Between the two planetary stages of a robot's hip drive, one part collects the torque of three planets and passes it to the next sun gear. Distances run back from the output face.

- Three planets, centres 21.6 mm from the axis, from 26.2 to 31.1 mm. They run on needles round ground rings of 7 mm outside, 5.05 mm bore and 5.1 mm length, with 0.25 mm chamfers on their edges.
- Next sun gear: 24 teeth of module 0.8, on the axis, ending at 26 mm. It must turn with this part.
- The next stage's planets end at 23.1 mm, so the part has the space from there to the first planets.
- The ring gear leaves 60.9 mm of diameter.
- Torque: 88 N m at the output, through a 4.25 to 1 stage, is 20.7 N m here, in both directions.
- 20,000 a year, in grease.

Only 3.1 mm lie between the two sets of planets. A separate pin would have little depth to hold in, so I make the three journals in one piece with the plate. The plate is 2.7 mm thick and 53 mm across, which leaves 0.2 mm on each side.

Each journal carries 20.7 / (3 × 0.0216) = 320 N, at 2.65 mm from the plate. On 5 mm of diameter that bends it with about 70 MPa. A small step at its foot eases the corner.

The hole in the middle has the shape of the sun's own teeth, so the sun slides in and is bonded, without a key.

Journals and toothed hole would be slow to mill 20,000 times. Metal injection moulding gives both at once, and 16MnCr5 is then case-hardened. The ground rings, bonded on, provide the running surface.

CAD program (CadQuery, mm):

```python
"""Hip first carrier."""

import math
import cadquery as cq

module = 0.8
ring_teeth = 78
sun_teeth = 24  # of the output stage
plate = (23.3, 26)  # first carrier
first_planets = (26.2, 31.1)
sun = 30
PLANETS = 3
NEEDLE_CAGE = (7, 10, 4.7)
JOURNAL = 5  # on the first carrier; a ground race is bonded over each


def polar(r, angle):
    return r * math.cos(math.radians(angle)), r * math.sin(math.radians(angle))


def gear_outline(workplane, module, teeth, tip, root):
    """Involute teeth of 20 degrees, one of them on +X."""
    pitch, pressure = module * teeth / 2, math.radians(20)
    base, top, bottom = pitch * math.cos(pressure), pitch + tip * module, pitch - root * module

    def half(r):
        angle = math.acos(min(base / r, 1))
        return math.degrees(math.pi / (2 * teeth) + math.tan(pressure) - pressure - math.tan(angle) + angle)

    middle_r = (base + top) / 2
    outline = workplane.moveTo(*polar(bottom, -half(base)))
    for k in range(teeth):
        middle = k * 360 / teeth
        if k > 0:
            outline = outline.lineTo(*polar(bottom, middle - half(base)))
        outline = (
            outline.lineTo(*polar(base, middle - half(base)))
            .threePointArc(polar(middle_r, middle - half(middle_r)), polar(top, middle - half(top)))
            .lineTo(*polar(top, middle + half(top)))
            .threePointArc(polar(middle_r, middle + half(middle_r)), polar(base, middle + half(base)))
            .lineTo(*polar(bottom, middle + half(base)))
        )
    return outline.close()


planet_teeth = (ring_teeth - sun) // 2
orbit = module * (sun + planet_teeth) / 2  # Radius of the planets' centres.
foot, end = plate[1], first_planets[1] - 0.3
thickness = plate[1] - plate[0]

# A disc whose splined hole takes the output sun's teeth.
base_plane = cq.Workplane("XY", origin=(0, 0, plate[0]))
spline = gear_outline(base_plane, module, sun_teeth, tip=1.05, root=1.15).extrude(thickness)
carrier = base_plane.circle(math.ceil(orbit) + NEEDLE_CAGE[0] / 2 + 1).extrude(thickness).cut(spline)

# Its three journals are of one piece with it, and hardened; the hip's peak bends them with about 70 MPa.
journal = (
    cq.Workplane("XZ", origin=(orbit, 0, 0))
    .polyline([
        (0, foot),
        (JOURNAL / 2 + 0.2, foot),
        (JOURNAL / 2, foot + 0.2),
        (JOURNAL / 2, end - 0.3),
        (JOURNAL / 2 - 0.3, end),
        (0, end),
    ])
    .close()
    .revolve(360, (0, 0, 0), (0, 1, 0))
)
for k in range(PLANETS):
    carrier = carrier.union(journal.rotate((0, 0, 0), (0, 0, 1), k * 360 / PLANETS))

result = carrier
```
